Wires to the instruments on a switchgear door must be held to its inner face and follow it as it swings through 110°. Each of the panel's three doors needs a carrier for them.
- Doors: 2 mm steel, powder coated. The flat inner face is 600 mm wide. On one door, 780 mm high, the carrier stands upright.
- No hole or screw may pass through the door, which keeps out dust and fingers.
- Bundles are up to 18 mm thick. They are held by cable ties, and branches leave at different places on each door.
- The door's earth lead ends here in a ring lug for M5. It must stay reachable beside the bundle and make good contact with the door.
- Indoors, with condensation at night.
- 4,500 a year.

With no holes allowed in the door, the carrier is welded on. It is therefore the same kind of sheet as the door, 2 mm steel, cut by laser, bent, and painted together with it.

The strip is 16 mm wide and shaped like a flat bridge. Its two feet lie on the door, and the long middle part stands off with 13 mm beneath it. A cable tie can pass round it almost anywhere between the feet, so one part suits three doors with different branches. At 590 mm long it uses nearly the full 600 mm of flat face.

An ear in the middle carries the earth connection. Its 5 mm hole, for a pressed-in M5 stud, lies 26 mm from the strip's centre line. A bundle 18 mm thick reaches only 9 mm, so the lug stays free. The current reaches the door through the welds, and the stud's seat is masked from paint. Ear and strip are one piece, which saves a joint in the earth path.

The model, in build123d:

```python
"""Loom strip."""

from build123d import *

def both(half, middle=0):
    return middle - half, middle + half


X, Y, Z = Vector(1, 0, 0), Vector(0, 1, 0), Vector(0, 0, 1)
LEFT, RIGHT = SIDES = (-1, 1)
CUT = Mode.SUBTRACT
T = 2
LOOM_STRIP, LOOM_STRIP_HEIGHT, EARTH_STUD = (590, 16), 15, (0, 26)


def across(axis, level=0):
    return Plane.YZ.offset(level) if axis == X else Plane.XZ.offset(-level) if axis == Y else Plane.XY.offset(level)


def rod(axis, span, d, centres=((0, 0),), mode=Mode.ADD):
    with BuildSketch(across(axis, span[0])) as section:
        with Locations(*centres):
            Circle(d / 2)
    extrude(section.sketch, span[1] - span[0], dir=axis, mode=mode)


def pad(axis, span, size, radius, centres=((0, 0),), mode=Mode.ADD):
    """Rounded rectangles, or slots where the radius is half the width."""
    with BuildSketch(across(axis, span[0])) as section:
        with Locations(*centres):
            if 2 * radius < min(size):
                RectangleRounded(*size, radius)
            else:
                SlotOverall(max(size), min(size), rotation=90 * (size[1] > size[0]))
    extrude(section.sketch, span[1] - span[0], dir=axis, mode=mode)


def outline(plane, corners):
    """A closed sketch through corners (u, v) or (u, v, radius)."""
    with BuildSketch(plane) as section:
        Polygon(*(corner[:2] for corner in corners), align=None)
        for u, v, radius in (corner for corner in corners if len(corner) == 3):
            fillet(section.vertices().sort_by_distance((u, v, 0))[0], radius)
    return section.sketch


def slab(axis, span, corners, mode=Mode.ADD):
    extrude(outline(across(axis, span[0]), corners), span[1] - span[0], dir=axis, mode=mode)


def bent(line, t, r):
    """The corners of a strip of thickness t about a centre line, with inside bend radius r."""
    points = [Vector(point) for point in line]
    normals = [Z.cross(b - a).normalized() for a, b in zip(points, points[1:])]
    faces = {side: [] for side in SIDES}
    for point, before, after in zip(points, normals[:1] + normals, normals + normals[-1:]):
        turn = before.cross(after).Z
        for side, face in faces.items():
            corner = point + (before + after) * (side * t / 2 / (1 + before.dot(after)))
            face.append((corner.X, corner.Y, r if turn * side > 0 else r + t) if abs(turn) > 1e-6 else (corner.X, corner.Y))
    return faces[LEFT] + faces[RIGHT][::-1]


def fold(axis, span, line, t=T, r=None):
    slab(axis, span, bent(line, t, r or t))


(length, width), top = LOOM_STRIP, LOOM_STRIP_HEIGHT
half = [(length / 2, T / 2), (length / 2 - 25, T / 2), (length / 2 - 25, top - T / 2)]
with BuildPart() as strip:  # a door's wires are tied to it; its ear takes the door's earth stud
    fold(Y, both(width / 2), [(-x, z) for x, z in half] + half[::-1])
    pad(Z, (top - T, top), (20, EARTH_STUD[1] + 16), 6, [(0, EARTH_STUD[1] / 2 + 2)])
    rod(Z, (top - T, top), 5, [EARTH_STUD], CUT)

result = strip.part
```
